- Fixed to the back of a welding boom, it turns a pinion's rotation into the boom's travel.
- Datum: the pitch line, level, with the pinion below it.
- Pinion: module 3, 20 teeth, 20° pressure angle, 32 wide, its end 2 mm from the strip named below.
- Travel 4,000 mm at 0.15 to 1.5 m/min; any jerk shows in the weld.
- It lies on a machined steel strip, 12 thick and 4,175 long, which reaches from 9 below the pitch line to 41 above it and can be tapped.
- A carriage plate passes 33 mm in front of the strip.
- An earthing brush, 16 wide, slides along the rack's upper side.
- Force: 4.3 kN along the boom, either way.
- Surroundings: flux dust and grit.
- 60 a year.

Smooth travel over 4 m speaks for one length: there is no joint whose pitch could be set wrong and show in the seam. The rack has 440 pitches of module 3, or 4,147 mm, which leaves 56 mm at one end and 91 at the other beyond the travel.

It is 30 mm square C45 bar. At 30 deep it passes the carriage plate by 3 mm and covers 28 mm of the pinion's face. At 4.3 kN a tooth sees about 4,300 / (28 x 3 x 0.48) = 107 MPa, so the teeth stay unhardened, and a long bar isn't warped by heat treatment.

The teeth point down to the pinion, so flux doesn't settle in the gaps. The upper side stays plain for the brush.

Fifteen countersunk M8 screws, 290 apart, hold it to the strip. They sit 16 mm above the pitch line, where the countersinks stay 3 mm clear of the tooth roots. The bar is sawn, countersunk, toothed and oiled.

CAD program (CadQuery, mm):

```python
"""Rack, lying on its back: x runs along the pitch line from one end, y points up as mounted, z away from the strip."""

import math
import cadquery as cq

RACK_MODULE, RACK_SIZE, RACK_TEETH = 3, 30, 440
RACK_PITCH = math.pi * RACK_MODULE
RACK_L = RACK_TEETH * RACK_PITCH
RACK_HOLES = [(RACK_L / 2 + k * 290, 16) for k in range(-7, 8)]
CLEAR = {5: 5.5, 6: 6.6, 8: 9, 10: 11, 12: 13.5, 16: 17.5, 20: 22}

slope, root = math.tan(math.radians(20)), 1.25 * RACK_MODULE
wide, narrow = RACK_PITCH / 4 + RACK_MODULE * slope, RACK_PITCH / 4 - root * slope

profile = [(0, RACK_SIZE - RACK_MODULE), (0, root)]
for k in range(RACK_TEETH):
    left, right = k * RACK_PITCH, (k + 1) * RACK_PITCH
    profile += [
        (left + narrow, root),
        (left + wide, -RACK_MODULE),
        (right - wide, -RACK_MODULE),
        (right - narrow, root),
    ]
profile += [(RACK_L, root), (RACK_L, RACK_SIZE - RACK_MODULE)]

result = (
    cq.Workplane("XY")
    .polyline(profile)
    .close()
    .extrude(RACK_SIZE)
    .faces(">Z")
    .workplane(origin=(0, 0, RACK_SIZE))
    .pushPoints(RACK_HOLES)
    .cskHole(CLEAR[8], 2 * 1.12 * 8, 90)
)
```
